When a lifting head is parked on its transport stand, its tail must come to rest at the height where a locking bolt goes in. This part gives it that seat on the front face of the stand's rear post, a 50 mm square steel tube with 4 mm corner radii. The tail ends in a downward apron of 4 mm sheet, 200 mm wide, whose lower edge lies 5 to 9 mm ahead of the post's face and 43 mm below the bolt's axis. The seat carries about 0.3 kN standing and perhaps 1.5 kN on a rough road, outdoors; 60 are needed a year.

The job is a ledge at one height, so a small block welded to the post is enough. It is laser-cut from 15 mm S235, which welds to the post, and is zinc-coated with the stand.

The 15 mm thickness is the ledge's depth. The apron's edge lands 5 to 9 mm out from the post, so 6 mm of ledge is left ahead of it. The 40 mm width stays on the post's flat, which is 42 mm between its corner radii. The 30 mm height spaces the upper and lower welds. With 1.5 kN at 9 mm, they share only 13.5 N·m. The corners have a 2 mm radius. The top edge is set 43 mm below the bolt's axis when it is welded on, so the block needs no machining.

The part in CadQuery (millimetres):

```python
"""Tail rest. Carries the tail at the height at which the park bolt goes in.
The post's face is z = 0 and z points forward from it; y is up, and the origin lies 58 below the bolt's axis."""

import cadquery as cq

THICK = 15
TAIL_REST = (40, 30)


def oblong(length, width, thick, radius=2):
    return cq.Workplane("XY").rect(length, width).extrude(thick).edges("|Z").fillet(radius)


result = oblong(*TAIL_REST, THICK)
```
